In a robotic mower, a small gear motor turns a vertical screw that sets the cutting height. When the cutter lands on the ground, the screw is pushed up with 100 N, 200 at worst, while still turning at 150 rpm, and that push must not reach the motor's gears. The motor stands on a steel bridge, with its fixed 8.5 mm pilot flush in an 8.6 mm hole. Below the bridge the screw has a neck 4 mm in diameter, then a shoulder 8 mm in diameter, 1.7 mm under the bridge. Two M3 screws, 8.5 mm to either side of the axis, hold the motor from below. Motor and screw are one unit and can't be taken apart. The place is dry and gets no regular greasing. We need 60,000 of these bearing pieces a year.

The shoulder is smaller than the bridge's hole, so on its own it would turn against the motor's pilot. A flat plate between them takes the wear. Phosphor bronze runs against a steel screw with little grease, and blanking it from strip costs almost nothing; the holes and the outline are cut in one stroke, and tumbling takes off the burrs.

The plate is 1.5 mm thick in a 1.7 mm gap. In normal running the shoulder turns free with 0.2 mm of play; under thrust it rises by that much and seats, passing the force into the motor's fixed pilot and the bridge. The motor's shaft must be free to rise that far, or its gears take the push first. So the motor has to be ordered with at least 0.3 mm of end play, which leaves 0.1 mm for tolerances.

Since the screw can't be removed, the plate has a 4.4 mm slot, open on one long side, and slides onto the neck from there. About 26 mm² of shoulder still bears, so 200 N gives 8 MPa. Two 3.3 mm holes let the motor's own screws hold it, which sets the size at 25 by 12 mm.

The model, in CadQuery:

```python
"""Thrust plate. Bronze; when the cutter meets the ground, the lead screw's shoulder bears here, and the bridge takes the thrust in place of the motor's gears.
The screw's axis is z, pointing up; z = 0 is the plate's lower face, and the bridge's underside lies at z = 1.5."""

import cadquery as cq

LIFT_BOLTS = 17
THRUST_PLATE = (25, 12)
THRUST_T = 1.5
THRUST_SLOT = 4.4


def thrust_plate_line():
    """Its slot takes the lead screw's neck from the side."""
    a, b, slot = THRUST_PLATE[0] / 2, THRUST_PLATE[1] / 2, THRUST_SLOT / 2
    return [(-a, -b), (-slot, -b), (-slot, slot), (slot, slot), (slot, -b), (a, -b), (a, b), (-a, b)]


plate = cq.Workplane("XY").polyline(thrust_plate_line()).close().extrude(THRUST_T)

# the slot's inner corners, the plate's outer corners, and the slot's mouth
plate = plate.edges("|Z and (not >Y) and (not <Y)").fillet(2)
plate = plate.edges("|Z and (<X or >X)").fillet(2)
mouth = cq.selectors.BoxSelector(
    (-THRUST_SLOT, -THRUST_PLATE[1] / 2 - 1, -1),
    (THRUST_SLOT, -THRUST_PLATE[1] / 2 + 1, THRUST_T + 1),
)
plate = plate.edges("|Z").edges(mouth).fillet(0.8)

plate = (
    plate.faces(">Z")
    .workplane(origin=(0, 0, 0))
    .pushPoints([(LIFT_BOLTS / 2, 0), (-LIFT_BOLTS / 2, 0)])
    .hole(3.3)
)

result = plate
```
